A sliding arm needs a fixed plate on a lift carriage; twenty a year. Datum: the posts' front faces, midway between them, at the arm's mid-height. Sizes are right and up.

- Posts: 20 mm wide, at ±72, with M5 slot nuts.
- Two rail blocks ahead of the plate: at 47.2 and 92.8, 8 down, M3 threads on 20 mm squares.
- Motor behind it: shaft at 40.5, 28.9 up; pilot 22 mm, M3 threads on a 31 mm square.
- M8 × 1 sensor: at −35, 14 up.
- The arm's 8 mm stop pins rest at −112 and 152, 8 down; stop them after 125 mm of travel to the right and 25 mm to the left.

The arm's rack passes 5 mm ahead of the plate, 12 to 23 up. A snagged book can pull 50 N fore or aft, 435 mm to the right.

Motor, guide blocks and stops must keep their places to one another, so one flat plate carries them all. It is 6 mm 6061, cut by laser, with the motor's pilot and every hole made in one jig; the gear mesh depends on that.

The rack leaves 5 mm and the posts lie flat behind, so the post, motor and block screws are all countersunk. The heads of the post and block screws are let in a further 1 mm.

The stops are M4 screws with 7 mm heads. Half a pin and half a head make 7.5 mm, which puts them at 20.5 and 119.5 mm.

The snagged book loads the outer block with 50 × 387.8 / 45.6 = 425 N. With the posts as hinges, the left one holds 50 × 363 / 144 = 126 N, and the plate bends most at the inner block, 119.2 mm away: 15.0 N m, under 70 MPa in what the holes leave. Four screws, two on each post, hold the plate.

The outline follows the fixings: a lobe round the motor, an ear at the left post and a tongue under the outer block.

The model, in OpenSCAD:

```openscad
// Arm carrier. x is right, y is up and z is back; z = 0 is the plate's front face, 6 mm ahead of the posts' front faces.

$fn = 96;
eps = 0.01;

BOTH = [1, -1];
CLEARANCE = [[3, 3.4], [4, 4.5], [5, 5.5], [6, 6.6], [8, 9], [10, 11]];  // ISO 273 medium
SINK = 2.24;  // ISO 10642 head over thread
RECESS = 1;  // how far it is let in where the thread needs the length
PLATE = 6;
POST = 20;
POST_Y = 72;
ARM_TRAVEL = [-25, 125];
SLIDE_Z = -8;
SLIDE_Y = [47.2, 92.8];
SLIDE_BOLTS = 20;
BAR_HIGH = 40;
ARM_BUFFER_Y = [-112, 152];
ARM_BUFFER_D = 8;
DOG_D = 7;
DOG_Y = [
    ARM_BUFFER_Y[0] + ARM_TRAVEL[1] + (ARM_BUFFER_D + DOG_D) / 2,
    ARM_BUFFER_Y[1] + ARM_TRAVEL[0] - (ARM_BUFFER_D + DOG_D) / 2
];
MODULE = 0.8;
TEETH = 18;
RACK_Z = [12.5, 22.5];
MOTOR_Y = 40.5;  // NEMA 17
MOTOR_BOLTS = 31;
MOTOR_Z = RACK_Z[1] - MODULE + MODULE * TEETH / 2;
HOME_AT = [-35, 14];
CARRIER_FIXINGS = [[-POST_Y, 4], [-POST_Y, 26], [POST_Y, 14], [POST_Y, 40]];

function square_of(wide, x = 0, y = 0) =
    [for (s = BOTH, t = BOTH) [x + s * wide / 2, y + t * wide / 2]];

// Rounds the inner corners, then the outer ones.
module outline(points, radius) {
    offset(r = radius) offset(delta = -radius)
        offset(r = -radius) offset(delta = radius)
            polygon(points);
}

module drill(d, spots) {
    for (spot = spots)
        translate([spot[0], spot[1], -eps])
            cylinder(d = d, h = PLATE + 2 * eps);
}

// Clearance holes with 45 degree countersinks in the front face.
module drill_sunk(size, spots, recess = 0) {
    head = SINK * size / 2 + recess;
    drill(lookup(size, CLEARANCE), spots);
    for (spot = spots)
        translate([spot[0], spot[1], -eps])
            cylinder(r1 = head + eps, r2 = 1, h = head - 1 + eps);
}

module from_back() {
    translate([0, 0, PLATE]) mirror([0, 0, 1]) children();
}

module arm_carrier() {
    end = POST_Y + POST / 2;
    low = -24;
    high = BAR_HIGH / 2 + 1;
    lobe = MOTOR_Z + 22;
    ear = CARRIER_FIXINGS[1][1] + 10;

    difference() {
        linear_extrude(height = PLATE)
            outline([
                [-end, low],
                [DOG_Y[1] + 7, low],
                [DOG_Y[1] + 7, 10],
                [end, high],
                [end, lobe],
                [MOTOR_Y - 22, lobe],
                [MOTOR_Y - 22, high],
                [POST + 2 - end, high],
                [POST + 2 - end, ear],
                [-end, ear]
            ], 4.5);

        // Posts
        drill_sunk(5, CARRIER_FIXINGS, RECESS);

        // Motor
        drill_sunk(3, square_of(MOTOR_BOLTS, MOTOR_Y, MOTOR_Z));

        // Slides
        from_back()
            for (y = SLIDE_Y)
                drill_sunk(3, square_of(SLIDE_BOLTS, y, SLIDE_Z), RECESS);

        // Dogs, tapped M4
        drill(4, [for (y = DOG_Y) [y, SLIDE_Z]]);

        // Home sensor, M8 fine
        drill(8, [HOME_AT]);

        // Motor boss, reamed
        drill(22, [[MOTOR_Y, MOTOR_Z]]);
    }
}

arm_carrier();
```
